Please design the floor of a nitrogen-purged cabinet, 200 a year. It closes the chamber below, carries 80 kg of goods and ties the walls to the base. Datum: top surface, centre of the front edge; x right, y back.

- Side walls: inner faces at x ±524. Back wall: front face at y 648. Both are joined to the floor gas-tight.
- Three cross members, 24 mm deep, lie against the underside at y 53, 325 and 597. Caster faces are 25 mm below datum.
- The sealing frame stands on the floor from y 27.5 back.
- Doors are flush with y 0 and start 3 mm above the floor. Their 7.8 mm hinge pins come up from below at x ±505, y 10 and need 1 mm of adjustment each way. Shims of 14 mm diameter around them carry each door, about 6.5 kg.
- The hinge plates hang on press-in M5 studs at x ±435 and ±485, y 10.

The floor is wiped with isopropanol.

Four edges have to meet something: two side walls, the back, and the visible band under the doors. One pan does all of it. I fold a 25 mm leg down on every edge of a 1048 x 648 mm sheet. The end and rear legs give the walls a lap for spot welding and sealing, and the front leg is the bottom rail, flush with the doors. The legs also hide the cross members, whose ends can be welded to them.

The sheet is 304 stainless, 1.0 mm, since paint would suffer from the wiping. The cross members leave 272 mm between their centrelines, so they carry the goods and the sheet only bridges between them.

The part is laser cut and bent on a press brake. The corners are relieved by 2.5 mm for bending, then welded shut. Stud holes are 5 mm. The pin holes are 10 mm, which leaves 1.1 mm around the pin for adjustment and still supports the 14 mm shims. All these holes lie in front of the sealing frame, so they leak no gas.

The model, in CadQuery:

```python
"""Floor. Its front leg is the bottom rail."""

import cadquery as cq

WIDTH = 1050
DEPTH = 650
PLINTH = 25
SHEET = 1
RELIEF = 2.5
CORNER_GAP = 0.5
WALL_X, BACK_Y = WIDTH / 2 - SHEET, DEPTH - 2 * SHEET
PIVOT_X = 505
PIVOT_Y = 10
BORE = 8
BOTTOM_STUDS = [(20, 0), (70, 0)]
ADJUST = 1
SIDES = (-1, 1)


def folded(length, edge, depth):
    """A folded leg along x, its outer face at y = edge."""
    return (
        cq.Workplane("YZ")
        .moveTo(edge - RELIEF, 0)
        .lineTo(edge - 2 * SHEET, 0)
        .tangentArcPoint((edge, -2 * SHEET), relative=False)
        .lineTo(edge, -depth)
        .lineTo(edge - SHEET, -depth)
        .lineTo(edge - SHEET, -2 * SHEET)
        .tangentArcPoint((edge - 2 * SHEET, -SHEET), relative=False)
        .lineTo(edge - RELIEF, -SHEET)
        .close()
        .extrude(length / 2, both=True)
    )


def pan(length, width, depth):
    """A sheet with a leg on each of its four edges and relieved corners."""
    tray = cq.Workplane("XY").rect(length - 4 * SHEET, width - 4 * SHEET).extrude(-SHEET)
    for turn in (0, 90, 180, 270):
        run, across = (width, length) if turn % 180 else (length, width)
        leg = folded(run - 2 * (SHEET + CORNER_GAP), across / 2, depth)
        tray = tray.union(leg.rotate((0, 0, 0), (0, 0, 1), turn))
    corners = (
        cq.Workplane("XY")
        .rarray(length, width, 2, 2)
        .box(2 * RELIEF, 2 * RELIEF, 2 * RELIEF)
    )
    return tray.cut(corners)


def hinge_studs(studs):
    return [(side * (PIVOT_X - x), PIVOT_Y + y) for side in SIDES for x, y in studs]


floor = (
    pan(2 * WALL_X, BACK_Y, PLINTH)
    .translate((0, BACK_Y / 2, 0))
    .copyWorkplane(cq.Workplane("XY"))
    .pushPoints(hinge_studs(BOTTOM_STUDS))
    .hole(5)
    .pushPoints(hinge_studs([(0, 0)]))
    .hole(BORE + 2 * ADJUST)
)

result = floor
```
